This pulley takes the belt from a robot's wrist motor and turns a reducer's input shaft: 12 N m peak, reversing, up to 1820 rpm.

Measured outward from the end of the fixed bearing nose:

- The nose is 46 mm across. Its outer bearing lies from −10 to 0 mm.
- A spacer ring on the shaft, 22 mm across, ends at 1.5 mm; the pulley is to rest on it.
- Shaft 17 mm, ending at 12 mm, with a 5 × 5 × 10 mm key up to its end and an M5 thread.
- HTD 5M belt, 15 mm wide, its middle at −2 mm; 48 teeth.
- The small pulley stops the belt inward; this one must stop it outward.
- The cover's inner face is at 21 mm.

The belt's pull should load the bearings, not bend the shaft. Dry room; 300 a year.

With the belt's middle at −2 mm, the teeth have to run round the nose, so the pulley is a cup. A 50 mm bore, 10.5 mm deep, clears the 46 mm nose by 2 mm. The belt then pulls 3 mm from the outer bearing's middle instead of on a free shaft end.

Forty-eight teeth give 75 mm outside, which leaves 10.5 mm of metal between groove and cup. A 1.5 mm flange, 82 mm across, stops the belt on the outer side.

The bore is 11 mm long and rests on the spacer. A hub of 50 mm ends at 12.5 mm, 0.5 past the shaft, so an end screw and washer clamp the pulley and not the shaft. The key presses with 12 / 0.0085 / (10 × 2) = 71 MPa, which 6061-T6 bears.

It is turned, grooved on the mill, slotted and anodised.

CAD program (CadQuery, mm):

```python
"""Large pulley. z = 0 is the inner side of its flange, 6 mm outward of the bearing nose's end; z points inward."""

import math
import cadquery as cq

lead_in = 0.5

wrist_reducer_flange = (20, 34)
j5_face = -76
belt_teeth = (48, 32)
belt_pitch = 5
belt_w = 15
belt_y = -162
j5_bearing = (17, 35, 10)
j5_bearings_z = (30, 44)
cap_nose_d = 46
cap_nose = j5_bearings_z[1] + j5_bearing[2]


def keyway(shaft, key):
    """DIN 6885 hub keyway on +x."""
    reach = shaft / 2 + key_depth(key)
    return cq.Sketch().push([(reach / 2, 0)]).rect(reach, key)


def key_depth(key):
    return {5: 2.3, 6: 2.8, 10: 3.3}[key]


pulley_rim, pulley_w, groove_d, groove_depth, thrust_t = 1.5, 15, 3.2, 2.1, 1.5
large_pulley_y = belt_y - belt_w / 2 - 0.5
large_pulley_z = j5_face - wrist_reducer_flange[1] - large_pulley_y  # outward from the outer face of the reducer's flange; the bearing nose ends at 54
count, hub_d, hub_h, shaft, key = belt_teeth[0], 50, 5, j5_bearing[0], 5
web_z = large_pulley_z - cap_nose - thrust_t


def pulley_r(count):
    return count * belt_pitch / (2 * math.pi) - 0.57  # HTD 5M: the tips lie 0.57 under the pitch line


r, hole, above, back = pulley_r(count), shaft / 2, (cap_nose_d + 4) / 2, -pulley_rim - hub_h
pulley_profile = [
    (hole + lead_in, back), (hub_d / 2, back), (hub_d / 2, -pulley_rim), (r + 3.5, -pulley_rim), (r + 3.5, 0), (r, 0), (r, pulley_w),
    (above + lead_in, pulley_w), (above, pulley_w - lead_in), (above, web_z),
    (hole + lead_in, web_z), (hole, web_z - lead_in), (hole, back + lead_in),
]

body = cq.Workplane("XZ").polyline(pulley_profile).close().revolve(360, (0, 0, 0), (0, 1, 0))

floor = r - groove_depth
grooves = cq.Workplane("XY").polarArray(floor + 3, 0, 360, count).slot2D(6, groove_d).extrude(pulley_w)
key_slot = cq.Workplane("XY", origin=(0, 0, back)).placeSketch(keyway(shaft, key)).extrude(web_z - back)

result = body.cut(grooves).cut(key_slot)
```
